- Top flange of the steel box round a rock breaker's hammer. The hammer hangs from the arm by it.
- Datum: the hammer's axis; x points toward the turret.
- Above: a bracket plate, 640 × 372 mm, centred on the axis. Twelve M20 bolts at x = ±57, ±170 and ±285, y = ±160 mm.
- Below: the box's walls, 15 mm thick, to be welded on. Inner faces at y = ±115.5, x = −115.5 and x = 183 mm. The side walls run from x = −255 to 262.
- The hammer's inner cell is lowered in from above, between those inner faces.
- Load: 45 kN m about y, with hammer shock.
- Outdoors.
- Sixty a year.

The flange must match the bracket's outline and let the whole cell through, so it is a frame: 640 × 372 mm outside, with an opening of 298.5 × 231 mm flush with the walls. The opening is off centre because the box is deeper toward the turret.

It is cut from S355 plate. The twelve 22 mm holes are drilled after welding, since the heat would shift them.

The bolts' worst case is the end row. Tipping about the far edge, 45 kN m puts about 16 kN on each of its two bolts. They stand some 42 mm from the end of a side wall. On a strip 84 mm wide and 20 mm thick that bends the plate with 16,000 × 42 / (84 × 20² / 6) = 120 MPa, a third of yield.

The bolts lie 29.5 mm outside the walls, which leaves room for washers, nuts and the weld.

The model, in CadQuery:

```python
"""Box flange."""

import cadquery as cq

HAMMER_FLANGE, FLANGE_PLATE = (640, 372), 20
HAMMER_BOLTS = [(x, y) for x in (-285, -170, -57, 57, 170, 285) for y in (-160, 160)]
BODY = 210
LINER = 9.5
LINER_PLAY = 1
BOX_IN = BODY / 2 + LINER_PLAY + LINER
POCKET = 183

result = (
    cq.Workplane("XY")
    .rect(*HAMMER_FLANGE)
    .extrude(FLANGE_PLATE)
    .edges("|Z")
    .fillet(15)
    .faces(">Z")
    .workplane(origin=(0, 0, 0))
    .moveTo((POCKET - BOX_IN) / 2, 0)
    .rect(BOX_IN + POCKET, 2 * BOX_IN)
    .cutThruAll()
    .pushPoints(HAMMER_BOLTS)
    .hole(22)
)
```
